Needed: five a year of a cross member for the front of a propeller guard.

The guard's front hoop is a ring 312 mm in outside radius, 20 mm wide and 3 mm thick. Measure from the ring's centre, with y aft from its mid-plane.

- The member crosses the ring 118 mm above centre and is riveted to the ring's outside at both ends. The 4 mm rivets sit 67.8 degrees either side of the crown, at y = 2.
- A flat plate that steadies the propeller shaft is riveted to the member's front at x = 0. The plate's rear face is at y = -14.
- The propeller starts at y = 65 and draws its air past the member, so little frontal height is wanted.
- A hand may push with 50 N at mid-span.
- Outdoors, wet. Metal pieces over 300 mm do not fit the maker's tumbler.

The span between the hoop's sides is about 570 mm, so 50 N in the middle gives 50 x 570 / 4 = 7,100 N mm. A plain 12 x 2 mm strip would see about 890 MPa and fold. I keep the strip, in 2 mm aluminium 5052, and turn a lip aft along its top edge. The section becomes an angle 16 mm high and 14 mm deep, and the stress at the centre rivet hole falls to about 80 MPa against 193. The air meets only the 16 mm.

The lip stops about 7 mm short of the hoop's inside at each end. There the strip carries on past the hoop, and a 20 mm tab folds back over the hoop's outer face. The tab's fold line is cut on the slant, to match the ring at that height.

Laser cutting and folding suit five a year. The bar is too long to tumble, so its long edges are broken on the mill.

The model, in build123d:

```python
"""Upper bar. x points to port, y aft from the hoop's mid-plane, z up from the strip's mid-height, which is 118 mm above the hoop's centre."""

import math
from build123d import *

HIGH = (Align.CENTER, Align.CENTER, Align.MAX)
AFT = (0, 1, 0)
FORE = (0, -1, 0)
SIDES = (1, -1)
THIN, THICK = 2, 3  # the two aluminium sheets
RIVET_HOLE = 4.1


def sin(degrees):
    return math.sin(math.radians(degrees))


def cos(degrees):
    return math.cos(math.radians(degrees))


def aim(at, way):
    """A fastener's place: its head bears at this point and faces that way."""
    return Plane(origin=at, z_dir=way).location


def drill(places, d, depth, piece=Location()):
    """Holes at the fasteners' places; piece is where the drilled piece stands among them."""
    with Locations(*[piece.inverse() * place * Pos(0, 0, 0.5) for place in places]):
        Cylinder(d / 2, depth + 0.5, align=HIGH, mode=Mode.SUBTRACT)


def flange(start, end, up, t, *legs):
    """An edge flange on a sheet of thickness t. start to end is the edge on the underside, with the sheet on its left.
    Each leg is (bend toward up, straight length) or (bend, length, inside radius); the usual radius is t."""
    start, edge = Vector(start), Vector(end) - Vector(start)
    plane = Plane(origin=start, x_dir=edge.cross(Vector(up)), z_dir=-edge)
    with BuildSketch(plane) as section:
        with BuildLine():
            tips = []
            for height in (0, t):
                at, heading = Vector(0, height), 0
                for bend, length, *inside in legs:
                    radius = (inside[0] if inside else t) + (t - height if bend > 0 else height)
                    JernArc(at, (cos(heading), sin(heading)), radius, bend)
                    heading += bend
                    centre = at + Vector(-sin(heading - bend), cos(heading - bend)) * math.copysign(radius, bend)
                    at = centre - Vector(-sin(heading), cos(heading)) * math.copysign(radius, bend)
                    if length:
                        Line(at, at := at + Vector(cos(heading), sin(heading)) * length)
                tips.append(at)
            Line((0, 0), (0, t))
            Line(*tips)
        make_face()
    extrude(section.sketch, amount=edge.length, dir=edge.normalized())


HOOP_R = 312
HOOP_W = 20
BARS = {"top": (215, 12), "upper": (118, 12), "middle": (13, 24), "lower": (-77, 12)}  # (height, width)
BAR_BACK, BAR_LIP = -HOOP_W / 2 - THIN, 10
STEADY_Y = BAR_BACK - THIN
STEADY_RIVETS = [aim((x, STEADY_Y - THIN, BARS[bar][0]), FORE) for bar, x in (("upper", 0), ("middle", 18), ("middle", -18), ("lower", 40), ("lower", -40))]


def on_hoop(angle, y=0, proud=0):
    """A place on the outside of a hoop, so many degrees to port of its crown."""
    return Rot(0, angle, 0) * Pos(0, y, HOOP_R + proud)


def bar_angle(bar):
    return math.degrees(math.acos(BARS[bar][0] / HOOP_R))


BAR_RIVETS = [on_hoop(s * bar_angle(bar), 2, THIN) for bar in BARS for s in SIDES]
bar = "upper"

(z, width), angle = BARS[bar], bar_angle(bar)
top, low = [((HOOP_R - THIN - (z + dz) * cos(angle)) / sin(angle), dz) for dz in (width / 2, -width / 2)]
lip = math.sqrt((HOOP_R - THICK) ** 2 - (abs(z) + width) ** 2) - 6
with BuildPart() as strip:
    with BuildSketch(Plane.XZ.offset(-BAR_BACK)):
        Polygon(low, top, (-top[0], top[1]), (-low[0], low[1]), align=None)
    extrude(amount=THIN)
    front = BAR_BACK - THIN
    flange((top[0], front, top[1]), (low[0], front, low[1]), AFT, THIN, (90, HOOP_W))
    flange((-low[0], front, low[1]), (-top[0], front, top[1]), AFT, THIN, (90, HOOP_W))
    flange((-lip, front, width / 2), (lip, front, width / 2), AFT, THIN, (90, BAR_LIP))
    drill(BAR_RIVETS + STEADY_RIVETS, RIVET_HOLE, 5, Pos(0, 0, z))

result = strip.part
```
